- Housing of an oil-mist lubricator, 12 bar, 0 to 50 °C. Millimetres from the port axis at mid-width: x downstream, y back, z up.
- Pipe, upstream regulator: G1/2, faces x ±31, 12 full thread. Joint: 24 × 2 O-ring; clamps with 20° channels, 30.4 high.
- Bowl: rim 45, O-ring 45 × 2.5 at z −32.7. Thrust 1,590 mm² × 1.2 MPa = 1,910 N.
- Bowl guard: four lugs, 17 wide, 56 across, on 45° cones from z −43.3, turning 45°; a rib 5 wide beside one lug, at 38.5° from x when locked; latch 9 wide, at −74°.
- Flap holder: 16.05 × 9, ending at x 2.
- Dome: M14 × 1 at (8, 0), z 37; spout seat 10, z 18.
- Fill plug: M8 × 1 at (−11, −13), z 37.
- Upward from z −29: oil seat 5.5 at (8, 11); air seat 5.04 at (−14.5, 7); above them, balls of 5 and 4.
- Plug ball: 3, pressed into the cross-drilling from the back, at (8, 28.5), z 25.5.
- Covers: four M4 at (±19, ±24.5), z 31; hooks at y −25.5, z ±20.
- 20,000 yearly.

Air and oil passages, a bowl socket and two joint faces meet in one pressure-tight piece. At 20,000 a year, die-cast A380 forms most of this directly. Seats, threads and joint faces are machined; the joint faces get 0.5 mm of stock for it. Pockets cored from front and rear leave a 4 mm middle web.

The ports are threaded 14.6 mm deep, so about 13 mm stays full behind the mouth's chamfer.

The guard's lugs enter notches and turn onto a 45 degree track. Their load there is 1,910 / (4 × 17 × 2.8) = 10 MPa on the projected area. One notch is wider, which keys the guard and ends its turn. The seal's groove is 49 mm across, which squeezes the 2.5 mm ring by 20 %.

Oil rises through a drilling behind the throat and crosses to the dome. It drips back through a 5 mm hole at x 8, downstream of the flap. The air valve's bore ends in a flat spot face with its passage 1 mm off centre, so the ball cannot shut it.

The model, in build123d:

```python
"""Lubricator body."""

from math import copysign, radians, tan
from build123d import *

DRAFT, DEEP_DRAFT, CAST_DRAFT = 1, 0.55, 2
STOCK = 0.5  # on cast faces that are machined
PLAY = 0.2  # a side, between mouldings
TIGHT = 0.025
SEAL_LEAD = 20  # angle of an O-ring's lead-in, ISO 3601-2
POINT = tan(radians(31))  # a drill's cone, height over radius
PITCH, CORE_W = 62, 51
HALF = PITCH / 2
BASE_Z = -45
BAND_Z = -31
LUB_TOP_Z = 31
POCKET_W, POCKET_Z, WEB, PORT_BOSS_D, BLOCK_Y = 43, -26, 4, 26, 11.2  # cored from front and rear
PORT_D = 20.955
PORT_THREAD = 14.6
PORT_DRILL = 19
PORT_DEPTH = 17.5
PORT_MOUTH = 22
PAD_W, PAD_H, GROOVE_H, GROOVE_DEPTHS = 46, 38, 9.3, (4.8, 3)  # the lower groove is the deeper one
FLANGE_Y, FLANGE_H, FLANGE_TIP, FLANGE_ANGLE = 26, 30, 1.8, 20
HOOK_Y, HOOK_Z, HOOK_WINDOW = 25.5, 20, (4, 6)
CEILING_Z, SEAL_BORE, SOCKET_D, SEAL_GROOVE_D, SEAL_Z = -29, 45.3, 50.4, 49, -32.7  # bowl socket
TRACK_D, TRACK_Z, TRACK_TOP, LUGS, LUG_W, STOP_W = 56.4, -43.3, -36, 4, 17, 5  # bayonet
TWIST, TRACK_RISE = 180 / LUGS, (TRACK_D - SOCKET_D) / 2  # the track's floor is a 45 degree cone
SOCKET_CHAMFER = 0.6
SOCKET = [(SOCKET_D / 2 + SOCKET_CHAMFER, BASE_Z), (SOCKET_D / 2, BASE_Z + SOCKET_CHAMFER), (SOCKET_D / 2, TRACK_TOP),
          (SEAL_BORE / 2 + 0.5, TRACK_TOP), (SEAL_BORE / 2, TRACK_TOP + 0.5), (SEAL_BORE / 2, CEILING_Z)]
CHECK_X = 14.5
CHECK_Y = 7
CHECK_BORE = 5
CHECK_DEPTH = 14
CHECK_SEAT = 2.5
RELIEF_W = 3
LATCH_ANGLE = -74
LATCH_Z = -42
LATCH_W = 9
STOP_ANGLE = LATCH_ANGLE + 90 + TWIST / 2  # the rib beside the wide lug
DOME_AT, FILL_AT, BOSS_Z = (8, 0), (-11, -13), 37
TOP_SCREWS = [(x, y) for x in (-19, 19) for y in (-24.5, 24.5)]
DOME_FLANGE_D = 20
FILL_D = 17
DOME_THREAD = 14
FILL_THREAD = 8
FINE_PITCH = 1
FILL_SEAT_D = 11.7
FILL_SEAT_DEPTH = 2.5
ROOF_CORE_AT = (FILL_AT[0], -1)
SPOUT_Z = 18
SPOUT_D = 10
SPOUT_MOUTH_D = 11.5
SPOUT_MOUTH_Z = 24.5
THROAT_D = 13.5
FLAP_D = 16
FLAP_X = 2
AIR_SPOT_D = 4.9
AIR_SPOT_DEPTH = 15.2
RISER_AT = (8, 11)
CROSS_Z = 25.5
OIL_SHANK = 5.5 + TIGHT
UP = (0, 0, 1)
DOWN = (0, 0, -1)
FRONT = (0, -1, 0)
LUBRICATOR_HOLES = [
    dict(at=(*DOME_AT, BOSS_Z), along=DOWN, d=13, depth=12, tap=DOME_THREAD, pitch=FINE_PITCH, tap_depth=9.6),  # dome
    dict(at=(*DOME_AT, BOSS_Z), along=DOWN, d=5, depth=32),  # drip hole
    dict(at=(*FILL_AT, BOSS_Z - FILL_SEAT_DEPTH), along=DOWN, d=7, depth=12, tap=FILL_THREAD, pitch=FINE_PITCH, tap_depth=9.5),
    dict(at=(*FILL_AT, BOSS_Z - FILL_SEAT_DEPTH), along=DOWN, d=5, depth=36),  # fill passage, from both ends
    dict(at=(*FILL_AT, CEILING_Z), along=UP, d=5, depth=30),
    dict(at=(*RISER_AT, CEILING_Z), along=UP, d=5.4, depth=CHECK_DEPTH, ream=OIL_SHANK - TIGHT),  # oil seat and ball
    dict(at=(RISER_AT[0], RISER_AT[1] - 0.6, CEILING_Z + CHECK_DEPTH), along=UP, d=4.2, depth=41),  # oil riser, off centre so that the ball can't shut it
    dict(at=(RISER_AT[0], HALF, CROSS_Z), along=FRONT, d=2.9, depth=26, ream=2.97),  # riser to dome, shut by a ball
    dict(at=(-CHECK_X, CHECK_Y, CEILING_Z), along=UP, d=4.9, depth=AIR_SPOT_DEPTH - 2, ream=CHECK_BORE),  # bowl air valve
    dict(at=(-CHECK_X, CHECK_Y - 1, CEILING_Z), along=UP, d=CHECK_SEAT, depth=24),  # off centre so that the ball can't shut it
    *[dict(at=(x, y, LUB_TOP_Z), along=DOWN, d=3.3, depth=10, tap=4, tap_depth=8.5) for x, y in TOP_SCREWS],
]
CUT, KEEP = Mode.SUBTRACT, Mode.INTERSECT
TO_FRONT, TO_BACK, TO_RIGHT, TO_LEFT = Rot(90, 0, 0), Rot(90, 180, 0), Rot(90, 90, 0), Rot(90, -90, 0)  # z points that way, y up


def lean(length, angle=DEEP_DRAFT):
    return abs(length) * tan(radians(angle))


def turned(*outline, mode=Mode.ADD):
    """Revolves an outline of (r, z) about z."""
    with BuildSketch(Plane.XZ) as section:
        Polygon(*outline, align=None)
    add(Solid.revolve(section.sketch.face(), 360, Axis.Z), mode=mode)


def prism(plane, width, *outline, mode=Mode.ADD):
    """Extrudes an outline evenly to both sides of a plane."""
    with BuildSketch(plane.offset(-width / 2)) as section:
        Polygon(*outline, align=None)
    add(Solid.extrude(section.sketch.face(), plane.z_dir * width), mode=mode)


def peg(d, start, end, taper=0, mode=Mode.ADD):
    """A round boss or hole along z, d across at its start and narrowing toward its end."""
    turned((0, start), (d / 2, start), (d / 2 - lean(end - start, taper), end), (0, end), mode=mode)


def pad(w, h, start, end, taper=0, corner=0, mode=Mode.ADD):
    """A rectangular boss or pocket along z, w by h at its start and narrowing toward its end."""
    with BuildPart() as feature:
        with BuildSketch():
            RectangleRounded(w, h, corner) if corner else Rectangle(w, h)
        extrude(amount=abs(end - start))
        if taper:
            draft(feature.faces().sort_by(Axis.Z)[1:-1], Plane.XY, taper)
    add(Pos(0, 0, start) * Rot(180 * (end < start), 0, 0) * feature.part, mode=mode)


def drillings(holes):
    with BuildPart() as bores:
        for hole in holes:
            r, depth = hole.get("ream", hole["d"]) / 2, hole["depth"]
            with Locations(Plane(hole["at"], z_dir=hole["along"])):
                turned((0, 0), (r, 0), (r, depth), (0, depth + r * POINT))
                if "countersink" in hole:
                    turned((0, 0), (hole["countersink"] / 2, 0), (0, hole["countersink"] / 2))
                if "tap" in hole:
                    peg(hole["tap"], 0, hole["tap_depth"])
    return bores.part


def flank(y):
    """Thickness of a joint flange at y."""
    return FLANGE_TIP + (FLANGE_Y - y) * tan(radians(FLANGE_ANGLE))


def socket_core():
    """The bowl socket as cast, with the notches for lugs and latch. One notch is wider: it keys the bowl, and its ends stop the turn."""
    notch_top = TRACK_Z + TRACK_RISE + 1
    with BuildPart() as core:
        peg(SOCKET_D - STOCK, BASE_Z, TRACK_TOP - STOCK, CAST_DRAFT)
        peg(SEAL_BORE - STOCK, TRACK_TOP - STOCK, CEILING_Z, CAST_DRAFT)
        with BuildPart():
            with PolarLocations(TRACK_D / 2, LUGS, LATCH_ANGLE):
                pad(16, LUG_W + 1.2, BASE_Z, notch_top, CAST_DRAFT)
            with PolarLocations(TRACK_D / 2, 2, STOP_ANGLE - TWIST, TWIST, endpoint=True):
                pad(16, STOP_W + PLAY / 2, BASE_Z, notch_top, CAST_DRAFT)
            peg(TRACK_D + 0.6, BASE_Z, CEILING_Z, CAST_DRAFT, mode=KEEP)
        with BuildSketch(Plane.XY.offset(BASE_Z)) as corner:  # the corners are cored out
            Polygon((29, 9.5), (29, 29), (14, 29), (24.5, 23.5), align=None)
            fillet(corner.vertices(), 0.8)
            mirror(about=Plane.XZ)
            mirror(about=Plane.YZ)
        extrude(amount=BAND_Z - BASE_Z - 2.5, taper=CAST_DRAFT)
        with PolarLocations(HALF, 1, LATCH_ANGLE):
            pad(10, LATCH_W + 3 * PLAY, BASE_Z, LATCH_Z, CAST_DRAFT)
    return core.part


def hook_windows():
    with BuildPart() as windows:
        with Locations(TO_RIGHT, TO_LEFT), GridLocations(2 * HOOK_Y, 2 * HOOK_Z, 2, 2):
            pad(*HOOK_WINDOW, CORE_W / 2 + STOCK, POCKET_W / 2 - 1, CAST_DRAFT)
    return windows.part


def body_shell(top, roof, waist):
    """The casting's main form: band, joint faces, cored pockets, port bosses and hook windows."""
    face = HALF + STOCK
    with BuildPart() as shell:
        pad(2 * face, PITCH, BASE_Z, BAND_Z)
        x, crown = CORE_W / 2, CORE_W / 2 + lean(HALF, DRAFT)
        with BuildSketch(Plane.XY.offset(BAND_Z)):
            Polygon((x, -HALF), (crown, 0), (x, HALF), (-x, HALF), (-crown, 0), (-x, -HALF), align=None)
        extrude(amount=top - BAND_Z)
        with BuildPart(mode=Mode.PRIVATE) as side:
            with Locations(TO_RIGHT * Pos(0, -2)):
                pad(PAD_W, PITCH + 3.6, x - 1, face, CAST_DRAFT, corner=1.5)
            prism(Plane.XY, FLANGE_H, (face, -FLANGE_Y), (face, FLANGE_Y), *[(HALF - flank(abs(y)), y) for y in (FLANGE_Y, 20, -20, -FLANGE_Y)])
            with BuildSketch(Plane.YZ.offset(face)):  # grooves for the tie screws, under hooked rails
                low, high = PAD_H / 2, PAD_H / 2 + GROOVE_H
                Polygon((-25, low), (25, low), (25, high - 2), (20, high - 2), (18.5, high), (-18.5, high), (-20, high - 2), (-25, high - 2), align=None)
                mirror(about=Plane.XZ)
                with Locations((-16, -low)):  # key notch
                    Rectangle(6, 3)
            for groove, depth in zip(ShapeList(side.pending_faces).sort_by(Axis.Z), GROOVE_DEPTHS):
                extrude(-groove, depth + STOCK, taper=CAST_DRAFT, mode=CUT)
        with PolarLocations(0, 2):
            add(side.part)
        with Locations(TO_FRONT, TO_BACK), Locations((0, (top - roof + POCKET_Z) / 2)):
            pad(POCKET_W, top - roof - POCKET_Z, HALF, WEB / 2, CAST_DRAFT, corner=2, mode=CUT)
        with Locations(TO_FRONT, TO_BACK):
            pad(POCKET_W + 4, FLANGE_H, HALF, WEB / 2, DRAFT, corner=1.5, mode=CUT)
        with BuildPart(mode=CUT):  # the floor steps down round the bowl socket
            with Locations(TO_FRONT, TO_BACK), Locations((0, POCKET_Z - 1)):
                pad(POCKET_W + 4, 6, HALF, 15.5, CAST_DRAFT, corner=1)
            peg(SEAL_BORE + 9, BAND_Z, 0, mode=CUT)
        with Locations(TO_RIGHT, TO_LEFT):
            turned((0, 0), (waist / 2, 0), (waist / 2, 8), (PORT_BOSS_D / 2, 11), (PORT_BOSS_D / 2, x), (0, x))
        add(hook_windows(), mode=CUT)
    return shell.part


def port_cores():
    with BuildPart() as cores:
        with Locations(TO_RIGHT, TO_LEFT):
            peg(PORT_DRILL - STOCK, HALF + STOCK, HALF - PORT_DEPTH + STOCK, CAST_DRAFT)
    return cores.part


def common_cuts():
    """What is machined off at the joint faces, G1/2 ports and bowl socket."""
    with BuildPart() as cuts:
        with Locations(TO_RIGHT, TO_LEFT):
            pad(2 * PITCH, 2 * PITCH, HALF, PITCH)
            peg(PORT_DRILL, HALF, HALF - PORT_DEPTH)
            peg(PORT_D, HALF, HALF - PORT_THREAD)
            turned((0, HALF), (PORT_MOUTH / 2, HALF), (0, HALF - PORT_MOUTH / 2))
        turned((0, BASE_Z), *SOCKET, (0, CEILING_Z))
        turned((0, TRACK_Z), (SOCKET_D / 2, TRACK_Z), (TRACK_D / 2, TRACK_Z + TRACK_RISE), (TRACK_D / 2, TRACK_TOP), (0, TRACK_TOP))
        peg(SEAL_GROOVE_D, SEAL_Z - RELIEF_W / 2, SEAL_Z + RELIEF_W / 2)
    return cuts.part


def check_rib(x):
    """Metal round a check valve"""
    with Locations(Pos(x, 0, CEILING_Z / 2 - 1) * TO_BACK):
        pad(8.6, -CEILING_Z - 2, 0, BLOCK_Y, CAST_DRAFT)
    with Locations((x, CHECK_Y)):
        peg(CHECK_BORE - 0.7, CEILING_Z, CEILING_Z + CHECK_DEPTH - 1, CAST_DRAFT, mode=CUT)


def lubricator_casting():
    with BuildPart() as casting:
        add(body_shell(LUB_TOP_Z, roof=6, waist=21))
        with Locations(DOME_AT):
            turned((0, 0), (5.5, 0), (5.5, 12), (9.5, SPOUT_Z + 1), (9.5, LUB_TOP_Z), (0, LUB_TOP_Z))
            peg(DOME_FLANGE_D + PLAY, LUB_TOP_Z, BOSS_Z + STOCK, CAST_DRAFT)
        with Locations(FILL_AT):
            peg(FILL_D + PLAY, LUB_TOP_Z, BOSS_Z + STOCK, CAST_DRAFT)
        with Locations(Pos(FILL_AT[0], 0, 24) * TO_FRONT):  # round the fill plug's thread
            pad(FILL_THREAD + 6, 6, 0, 7 - FILL_AT[1], CAST_DRAFT, corner=1.5)
        for x, y in (FILL_AT, RISER_AT):  # ribs round the oil passages
            with BuildSketch(Plane.XY.offset(CEILING_Z)) as rib:
                tip = y + copysign(5, y)
                Polygon((x - 4.7, 0), (x + 4.7, 0), (x + 4.4, tip), (x - 4.4, tip), align=None)
                fillet([v for v in rib.vertices() if abs(v.Y) > 1], 4)
            extrude(amount=LUB_TOP_Z - CEILING_Z)
            with Locations((x, y)):
                peg(4.4, CEILING_Z, CEILING_Z + CHECK_DEPTH, CAST_DRAFT, mode=CUT)
        check_rib(-CHECK_X)
        with Locations(Pos(RISER_AT[0], 0, CROSS_Z) * TO_BACK):
            peg(9.5, 0, HALF, CAST_DRAFT)
        add([socket_core(), port_cores()], mode=CUT)
        with Locations(DOME_AT):  # cored leads of the larger holes
            peg(SPOUT_MOUTH_D, SPOUT_MOUTH_Z, BOSS_Z + STOCK, -CAST_DRAFT, mode=CUT)
            peg(SPOUT_MOUTH_D, SPOUT_MOUTH_Z, SPOUT_Z + STOCK, SEAL_LEAD, mode=CUT)  # leads the spout's O-ring in
            peg(SPOUT_D - 0.8, CROSS_Z, SPOUT_Z + STOCK, CAST_DRAFT, mode=CUT)
            peg(4.4, SPOUT_Z + STOCK, 9, CAST_DRAFT, mode=CUT)
        with Locations(FILL_AT):
            peg(6.4, BOSS_Z + STOCK, SPOUT_Z + 5, CAST_DRAFT, mode=CUT)
        with Locations(ROOF_CORE_AT):
            peg(6, LUB_TOP_Z, LUB_TOP_Z - 4, CAST_DRAFT, mode=CUT)
        with Locations(TO_LEFT):
            peg(FLAP_D - STOCK, HALF - PORT_DEPTH + STOCK, STOCK - FLAP_X, CAST_DRAFT, mode=CUT)
        with Locations(TO_RIGHT):
            peg(THROAT_D, HALF - PORT_DEPTH + STOCK, FLAP_X - STOCK, CAST_DRAFT, mode=CUT)
    return casting.part


with BuildPart() as body:
    add(lubricator_casting())
    with BuildPart(mode=CUT):
        add(common_cuts())
        peg(CORE_W, BOSS_Z, BOSS_Z + STOCK)
        with Locations(TO_LEFT):
            peg(FLAP_D, HALF, -FLAP_X)
        with Locations(DOME_AT):
            peg(SPOUT_D, BOSS_Z, SPOUT_Z)
        with Locations(FILL_AT):
            peg(FILL_SEAT_D, BOSS_Z, BOSS_Z - FILL_SEAT_DEPTH)
        with Locations((-CHECK_X, CHECK_Y)):  # spot face for the air valve's off-centre passage
            peg(AIR_SPOT_D, CEILING_Z, CEILING_Z + AIR_SPOT_DEPTH)
    add(drillings(LUBRICATOR_HOLES), mode=CUT)

result = body.part
```
